On the end of a vacuum pump's oil case, this frame holds the oil glass and shows the user the highest and lowest permitted level. Measured from its centre, the case gives it a recess 8.5 mm deep and 54.9 × 118.9 mm at the floor, with M4 threads at 19 mm to each side and 48 mm up and down; the level marks belong 29 mm above and 24 mm below. Between frame and case lie a round-ended glass of 26 × 90 × 3 mm and two rubber gaskets of 27.5 × 91.5 mm with 16 × 80 mm openings, each 1.5 mm thick and to be squeezed to 1.2; oil at up to about 90 °C and 0.5 bar gauge acts on the glass, and 2,400 frames a year are called for.

The frame sets the squeeze of the gaskets, so its pocket is 3 + 2 × 1.2 = 5.4 mm deep and its back closes metal to metal on the case. At 8 mm thick it keeps 2.6 mm over the glass and lies 0.5 below the case's surface.

Over five years 12,000 pieces carry a die. In A380 the pocket, window, screw holes and marks all come from the casting, and all open along the die's pull, so no slides are needed.

The outside is 54 × 118. The window is 14.8 × 78.8, with a 45° bevel that lets light in and allows a view from the side. The marks are bars sunk 0.5 mm on both sides of the window, so they cannot wipe off. Countersunk M4 heads lie flush. Oil pressure adds 61 N on the glass, about 15 N a screw.

One weakness: the frame also fits upside down, which puts both marks 5 mm too low, so assembly must check it.

CAD program (OpenSCAD, mm):

```openscad
// Sight frame.

$fn = 96;

CLEAR_M4 = 4.5;

function pair(spots) = [for (s = spots, side = [-1, 1]) [side * s[0], s[1]]];
function grid(da, db) = [for (i = [-1, 1], j = [-1, 1]) [i * da / 2, j * db / 2]];

SIGHT_W = 54;
SIGHT_H = 118;
FRAME_T = 8;
FRAME_SCREWS = grid(38, 96);
WINDOW_W = 14;
WINDOW_H = 78;
LEVEL_MARKS = [29, -24];
GLASS_W = 26;
GLASS_H = 90;
GLASS_T = 3;
PAD_GAP = 1.2;
eps = 0.01;

// Places its children at each spot on the front face, pointing into the frame.
module from_front(spots = [[0, 0]]) {
    for (s = spots)
        translate([s[0], s[1], FRAME_T]) mirror([0, 0, 1]) children();
}

// A hole that narrows with depth; its wall runs on past the mouth by eps.
module hole(d, depth, taper) {
    translate([0, 0, -eps])
        cylinder(h = depth + eps,
                 r1 = d / 2 + eps * tan(taper),
                 r2 = d / 2 - depth * tan(taper));
}

// A block with corner radius r at z = 0; the draft narrows it upwards.
// Its walls run on below z = 0 by over.
module block(w, h, r, length, taper, over = 0) {
    grow = over * tan(taper);
    shrink = length * tan(taper);
    if (r > 0)
        hull()
            for (x = [-1, 1], y = [-1, 1])
                translate([x * (w / 2 - r), y * (h / 2 - r), -over])
                    cylinder(h = length + over, r1 = r + grow, r2 = r - shrink);
    else
        translate([0, 0, -over])
            linear_extrude(height = length + over,
                           scale = [(w - 2 * shrink) / (w + 2 * grow),
                                    (h - 2 * shrink) / (h + 2 * grow)])
                square([w + 2 * grow, h + 2 * grow], center = true);
}

difference() {
    block(SIGHT_W, SIGHT_H, 4, FRAME_T, 1.5);

    // glass pocket
    block(GLASS_W + 2, GLASS_H + 2, GLASS_W / 2 + 1, GLASS_T + 2 * PAD_GAP, 3, eps);

    // window
    from_front() block(WINDOW_W + 6, WINDOW_H + 6, WINDOW_W / 2 + 3, 3, 45, eps);

    // countersunk screw holes
    from_front(FRAME_SCREWS) {
        hole(CLEAR_M4 + 0.5, FRAME_T + eps, 2);
        hole(9, 2.2, 45);
    }

    // level marks
    from_front(pair([for (z = LEVEL_MARKS) [16, z]])) block(9, 1.6, 0, 0.5, 20, eps);
}
```
